The first gear of a toy clockwork passes the spring's torque, up to 135 N mm, to the train. It must turn a 12-tooth pinion four times as fast.

From the wheel's centre: the pinion is 15 mm away, module 0.5, 20 degrees, with its teeth shifted outward by 0.3 module. The winding arbor, 6 mm in diameter, runs through the middle. It turns inside the wheel only while the key is used; otherwise both turn together. On one face the wheel carries a click and its spring on three pins with 1.6 mm ends, at radius 8.3 and −48 degrees, 9.3 and 55 degrees, and 9.35 and 150 degrees. The click pushes on the first with 27 N.

Between the ratchet on one side and the arbor's collar on the other there is 1 mm. Oiled; 20,000 a year.

Four to one on a 12-tooth pinion means 48 teeth. At module 0.5 that fits the 15 mm centres exactly. The pinion's teeth are shifted out by 0.3 module, so these are shifted in by as much, and the wheel is 24.7 mm across.

It is blanked from 0.8 mm strip, which leaves 0.1 mm of play on each side in the 1 mm gap. The tooth load is 135/12 = 11.3 N. With a cautious form factor of 0.3, the root stress is 11.3/(0.8 × 0.5 × 0.3) = 94 MPa, comfortable for steel of S355 strength. At this load a blanked tooth does, and no cutting is needed.

The middle hole is 6.1 mm, a running fit on the arbor. The three pin holes are 1.6 mm. The outermost leaves about 1 mm of metal below the tooth roots. They are pierced first, and the middle is pierced as the wheel is blanked, which keeps the teeth true to the bore.

CAD program (CadQuery, mm):

```python
"""Main wheel."""

import math
import cadquery as cq

STEEL = 0.8  # plates and wheels
PIN_D = 2
PLAY = 0.1
SPIGOT_D = 1.6
MODULE, SHIFT, BACKLASH = 0.5, 0.3, 0.05  # pinions are shifted out, wheels in
MAIN_TEETH = 48
ARBOR_D = 6
CLICK_AT = (8.3, -48)
LEAF_T = 0.2
LEAF_R = 8.2
LEAF_AT = (150, 55)


def polar(radius, degrees, centre=(0, 0)):
    return centre[0] + radius * math.cos(math.radians(degrees)), centre[1] + radius * math.sin(math.radians(degrees))


LEAF_EYE_R = (PIN_D + LEAF_T) / 2 + 0.05
RIVETS_AT = [polar(*CLICK_AT), polar(LEAF_R + LEAF_EYE_R, LEAF_AT[0]), polar(LEAF_R + (PIN_D + LEAF_T) / 2, LEAF_AT[1])]


def tip_radius(teeth, shift):
    return MODULE * (teeth / 2 + 1 + shift)


def gear(teeth, shift):
    """Involute teeth of 20 degrees, the first on +x."""
    angle, pitch = math.radians(20), MODULE * teeth / 2
    base, tip, root = pitch * math.cos(angle), tip_radius(teeth, shift), pitch - MODULE * (1.25 - shift)
    at_base = (MODULE * (math.pi / 2 + 2 * shift * math.tan(angle)) - BACKLASH) / (2 * pitch) + math.tan(angle) - angle

    def half(r):
        a = math.acos(min(base / r, 1))
        return math.degrees(at_base - math.tan(a) + a)

    foot = max(base, root)
    mid = (foot + tip) / 2
    outline = cq.Workplane("XY").moveTo(*polar(root, -half(root)))
    for k in range(teeth):
        middle = 360 * k / teeth
        if k > 0:
            outline = outline.lineTo(*polar(root, middle - half(root)))
        if base > root:
            outline = outline.lineTo(*polar(foot, middle - half(foot)))
        outline = (
            outline.threePointArc(polar(mid, middle - half(mid)), polar(tip, middle - half(tip)))
            .lineTo(*polar(tip, middle + half(tip)))
            .threePointArc(polar(mid, middle + half(mid)), polar(foot, middle + half(foot)))
        )
        if base > root:
            outline = outline.lineTo(*polar(root, middle + half(root)))
    return outline.close()


holes = (
    cq.Workplane("XY")
    .circle((ARBOR_D + PLAY) / 2)
    .pushPoints(RIVETS_AT)
    .circle(SPIGOT_D / 2)
    .extrude(STEEL)
)

result = gear(MAIN_TEETH, -SHIFT).extrude(STEEL).cut(holes)
```
